The platform of a motorcycle lift slides on a fixed column. This part is the sliding member, and it must keep the platform from turning or rocking.

- The column is 35 mm square steel tube with 0.08 mm of paint, 250 mm tall, with a weld bead round its foot.
- Datum: the column's top. At rest a steel crosspiece, 50 mm wide, sits there and is carried by this part. Travel is 103 mm upward.
- A lever lifts at a pivot 32 mm in front of the column's axis and 191.5 mm below the datum at rest, through a plate on each side of this part.
- The pivot pushes up with 1500 N and sideways with 1370 N; no permanent set at 1.5 times this.
- Mud, rain and grease. 2,000 a year.

A square tube over a square column guides and stops rotation in one piece. I use 40 x 40 x 2 mm precision tube in S235, whose bore is close to what the column needs.

Length fights rocking. At 243 mm the mouth stops 7 mm above the column's foot, clear of the weld, and 140 mm still overlaps at full travel.

As sawn, the bore has a seam bead, and welding on the side plates pulls it in. So it is broached to 36.1 mm after that welding and before the crosspiece closes the top. Over the painted column that leaves 36.1 − 35.16 = 0.94 mm of play, about 0.4° of tilt when raised. The mouth is deburred so that it doesn't dig into the paint, and the bore is masked when the outside is coated.

The part in CadQuery (millimetres):

```python
"""Sleeve. The origin is at its middle, z up; at rest the column's top is at z = 121.5, level with the sleeve's top end."""

import cadquery as cq

SLEEVE_TUBE = (40, 40, 2, 3)  # precision tube EN 10305-5
SLEEVE_BORE = 36.1  # broached, for 0.9 of play on the coated post
SLEEVE_L = 243

w, h, wall, r = SLEEVE_TUBE
bore = (
    cq.Workplane("XY")
    .box(SLEEVE_BORE, SLEEVE_BORE, SLEEVE_L)
    .edges("|Z")
    .fillet(r - wall)
)
sleeve = cq.Workplane("XY").box(w, h, SLEEVE_L).edges("|Z").fillet(r).cut(bore)

result = sleeve
```
